The rear eye of an air cylinder hangs on a pin between two cheek plates that are further apart than the eye is wide. A spacer on each side keeps it central.

What it meets:
- Cheek plates, inner faces 50 mm apart, mild steel.
- Cylinder eye, 32 mm wide and 38 mm round, in aluminium.
- Pin, 20 mm, pushed in from one side after the cylinder is in place.

What it must do:
- Leave the eye about 1.5 mm of side play in all, for weld and paint.
- Stay put when the pin is out, so that nobody has to hold loose rings during service.
- Let the eye slide in between the two without catching.
- Take a side thrust of about 80 N while the eye rocks.

Two go in each machine: 240 a year.

The length follows from the gap: (50 − 32 − 1.5) / 2 = 8.25 mm. A ring turned from S235 bar does the job, welded to the cheek so that it stays there when the pin is drawn.

The bore is 20.5 mm, half a millimetre over the pin, because a welded ring never sits quite true and the cheek's own hole should locate the pin. The outside is 30 mm. That gives the eye a flat face to rock against and leaves a step inside its 38 mm round. At 80 N the pressure on that face is below 0.5 MPa, so the aluminium won't wear fast.

All edges have a 1 mm chamfer. The outer one lets the eye slide in past the ring, and the inner one guides the pin. Both ends are alike, so the ring can't be welded on the wrong way round.

The part in FreeCAD (millimetres):

```python
"""Heel spacer."""

import FreeCAD as App
import Part
from FreeCAD import Vector

POST_TUBE_W = 50
PIN_D = 20
FORK_PLAY = 1.5  # beside an eye in its fork, for tube, weld and paint
SPACER_D = 30
SC100_EYE_W = 32  # rear eye CA


def ring(outer, bore, height, edge=0.5):
    body = Part.makeCylinder(outer / 2, height)
    body = body.cut(Part.makeCylinder(bore / 2, height))
    rims = [e for e in body.Edges if isinstance(e.Curve, Part.Circle)]
    return body.makeChamfer(edge, rims)


HEEL_SPACER = (SPACER_D, PIN_D + 0.5, (POST_TUBE_W - SC100_EYE_W - FORK_PLAY) / 2, 1)

result = ring(*HEEL_SPACER)
Part.show(result)
```
